A small greased gearbox drives each wheel of a home robot. We need the lid that closes it and carries the motor. Datum: wheel axis, on the case's rim; x runs along the gear train, z into the case.

- Case rim: arcs of 21.3 mm radius about x = 0 and 15.8 mm about x = 59.2, joined by tangents. Its mouth has radii of 19.5 and 14 mm. Screws of 2.9 mm at (-6, ±22.6) and (46, ±19.2).
- Wheel shaft: a 686 bearing (6 x 13 x 5) at x = 0, from z = 0 to 5, with up to 75 N radial.
- Gear pins, 3 mm, at x = 22.4 and 42.2, ending at z = -2. The first takes up to 45 N here.
- Gears turn above z = 6 round the first pin (radius 16.3) and above z = 1 round the second (radius 14.1).
- Motor outside at x = 59.2: 10 mm centring boss, two M2.5 screws at y = ±8.
- Grease must stay in. Indoor use. 60,000 a year.

Everything here points along z, so an ABS lid from an open-and-shut mould does the job. The plate is 2.5 mm thick and follows the rim, with four ears for the screws. A lip 0.8 mm high fits inside the case's mouth with about 0.15 mm of play, so grease meets a stepped seam.

The bearing sits in a boss 5 mm high. The first 2.9 mm of its bore are 12.96 mm wide, a light press; at 75 N the pressure there is 75 / (13 x 2.9) = 2 MPa. The large gear sweeps over this boss and clears it by 1 mm.

Each pin end drops into a tapered blind hole. As the pins reach to z = -2, the plate alone would leave 0.5 mm behind them, so outer bosses carry the plastic on to z = -3.5. Inside, the bosses are 5.7 and 0.8 mm high; they stop 0.3 and 0.2 mm short of the gears and keep them in place. The motor centres in a 10.1 mm hole.

The part in build123d (millimetres):

```python
"""Gear lid. Its inner face lies on z = 0, with the train along +x."""

import math
from build123d import *

WALL = 2.5
DRAFT, LONG_DRAFT = 1, 0.6
BOSS, PILOT, CLEAR = 6.2, 2.3, 3.3  # for 2.9 thread-forming screws
SIDES = (1, -1)  # left, right
CASE_DEPTH = 20.5
CASE_WALL = 2.2
STAGES = [(0.5, 13, 55), (0.6, 13, 53), (0.8, 12, 44)]  # module, pinion, wheel: 63.2 to 1
CENTRES = [m * (a + b) / 2 for m, a, b in STAGES]
SECOND, FIRST, MOTOR = CENTRES[2], sum(CENTRES[1:]), sum(CENTRES)  # along the train from the wheel's axis
CASE_R, NOSE_R = 21.5, 16
LID_SCREWS = [(along, s * across) for along, across in ((-6, 22.6), (46, 19.2)) for s in SIDES]
PIN_D, PIN_L, PIN_END = 3, 26, 3.5
CUT = Mode.SUBTRACT


def slope(degrees):
    return math.tan(math.radians(degrees))


def prism(face, root, tip, draft=DRAFT, on=Plane.XY):
    """A face raised from the height root to tip, growing smaller by the draft."""
    face = Pos(Z=root) * face
    if (face.normal_at().Z > 0) != (tip > root):
        face = -face
    way = (0, 0, tip - root)
    return on.location * (Solid.extrude_taper(face, way, draft) if draft else Solid.extrude(face, way))


def turned(profile, at=(0, 0)):
    """A profile of (radius, height) points revolved about an upright axis."""
    return Pos(*at) * Solid.revolve(Face(Wire.make_polygon([(r, 0, z) for r, z in profile])), 360, Axis.Z)


def cones(places, root, tip, d=BOSS, draft=LONG_DRAFT, on=Plane.XY):
    """Bosses or cored pockets, d across at the tip."""
    foot = d / 2 + abs(tip - root) * slope(draft)
    return [on.location * turned([(0, root), (foot, root), (d / 2, tip), (0, tip)], at[:2]) for at in places]


def drill(places, start, end, d=PILOT, on=Plane.XY):
    add(cones(places, start, end, d, 0, on), mode=CUT)


def case_outline(more=0):
    """The gear case's outline, with the train along +x."""
    big, small = CASE_R + more, NOSE_R + more
    lean = math.degrees(math.acos((big - small) / MOTOR))
    a, b = Vector(polar(big, lean)), Vector(MOTOR, 0) + Vector(polar(small, lean))
    flip = lambda p: Vector(p.X, -p.Y)
    return Face(Wire([Edge.make_line(flip(a), flip(b)), Edge.make_three_point_arc(flip(b), (MOTOR + small, 0), b), Edge.make_line(b, a), Edge.make_three_point_arc(a, (-big, 0), flip(a))]))


pins, pin_end = [(FIRST, 0), (SECOND, 0)], PIN_END - PIN_L + CASE_DEPTH
with BuildPart() as lid:
    with BuildSketch():
        add(case_outline(-0.2))
        with Locations(*LID_SCREWS):
            Circle(BOSS / 2 + 0.3)
    extrude(amount=-WALL)
    add(prism(case_outline(0.05 - CASE_WALL), 0, 0.8, 8) - prism(case_outline(-1.2 - CASE_WALL), 0, 0.8, 0))  # lap of the seam
    add(cones([(0, 0)], 0, 5, 17) + cones(pins[:1], 0, 0.8, 5.8) + cones(pins[1:], 0, 5.7, 5.8) + cones(pins, -WALL, pin_end - 1.5, 5.6))
    add(turned([(0, -0.8), (5.3, -0.8), (5.3, 0), (6.48, 0), (6.48, 2.9), (6.6, 4.6), (6.9, 5), (0, 5)]), mode=CUT)  # seat of the 686 bearing
    add(cones(pins, 6, pin_end - 0.2, PIN_D + 0.02), mode=CUT)
    drill(LID_SCREWS, -WALL, 0, CLEAR)
    drill([(MOTOR, 0)], -WALL, 0, 10.1)
    drill([(MOTOR, 8), (MOTOR, -8)], -WALL, 0, 2.8)

result = lid.part
```
